- The negative post of a car battery, which the car's cable clamp grips. It is held in a moulded polypropylene lid.
- Datum: the lid's collar face, at the foot of the cone; mm, up positive.
- Standard cone for the clamp: 17.9 at the foot, taper 1 in 9, 17 high.
- An inner post rises through it from below: 13.2 across at −18.5, narrowing evenly to 12 at +17, where both are melted together.
- The clamp may twist it with 8 N m. Keep the pressure on the plastic under 20 MPa.
- Acid must not creep up between metal and plastic.
- 750 A for 30 s.
- 500,000 a year; samples for tool trials must be lead-free.

Only the cone is given; the root has to stay tight and still in the plastic. It goes 20.5 deep and is 21 across. Three grooves, 1.8 wide and 1.5 deep, run round it. The lid's plastic shrinks into them, and acid has to pass every edge in turn.

Under the collar the top 8 is a hexagon, 23 across flats. With the pressure rising toward its corners, 8 N m gives about 11 MPa.

The bore follows the inner post with 0.15 of play all round and ends at 12.3, which leaves 1.9 of wall at the cone's top. Its lowest 2 flares to 16, so that it finds the post as the lid comes down.

The working metal is lead with 3% antimony; the lead-free samples are copper. The blank is cold formed with its tapered bore, and the grooves are rolled in.

CAD program (CadQuery, mm):

```python
"""Negative terminal."""

import math

import cadquery as cq

FLOOR_T = 3.5
PLATE_H = 116
MAT_T = 1.5
POS_Z = FLOOR_T + MAT_T
BAR_Z = POS_Z + PLATE_H + 5
STEM_Z = BAR_Z + 5
STEM_D = 14
STEM_TOP_D = 12
STEM_FOOT_T = 2.5
COLLAR_Z = 175
POST_NEG = 17.9
POST_H = 17
POST_TAPER = 1 / 9
STEM_H = COLLAR_Z + POST_H - STEM_Z
ROOT_D = 21
ROOT_H = 20.5
HEX_AF = 23
HEX_T = 8
RINGS, RING_PITCH, RING_GAP, RING_CORE_D, MOUTH_D, MOUTH_H, STEM_PLAY = 3, 3.5, 1.8, 18, 16, 2, 0.3
RING_ZS = [-HEX_T - RING_PITCH * (k + 1) for k in range(RINGS)]


def turned(points):
    """A solid of revolution about z, from (r, z) points."""
    return cq.Workplane("XZ").polyline(points).close().revolve(360, (0, 0, 0), (0, 1, 0))


def terminal_root():
    """What the lid is moulded round: ring ribs against acid creep, a hexagon against twist."""
    grooves = (
        cq.Workplane("XZ")
        .pushPoints([(RING_CORE_D / 2, z) for z in RING_ZS])
        .rect(ROOT_D / 2, RING_GAP, centered=False)
        .revolve(360, (0, 0, 0), (0, 1, 0))
    )
    hexagon = cq.Workplane("XY").polygon(6, HEX_AF / math.cos(math.pi / 6)).extrude(-HEX_T)
    return cq.Workplane("XY").circle(ROOT_D / 2).extrude(-ROOT_H).union(hexagon).cut(grooves)


BORE_PROFILE = [(MOUTH_D / 2, -ROOT_H), *[((STEM_TOP_D + STEM_PLAY + (STEM_D - STEM_TOP_D) * (POST_H - z) / (STEM_H - STEM_FOOT_T)) / 2, z) for z in (MOUTH_H - ROOT_H, POST_H)]]


def terminal_bore():
    return turned([(0, -ROOT_H), *BORE_PROFILE, (0, POST_H)])


post_d = POST_NEG

root, bore = terminal_root(), terminal_bore()
post = turned([(0, 0), (post_d / 2, 0), ((post_d - POST_H * POST_TAPER) / 2, POST_H), (0, POST_H)])

result = root.union(post).cut(bore)
```
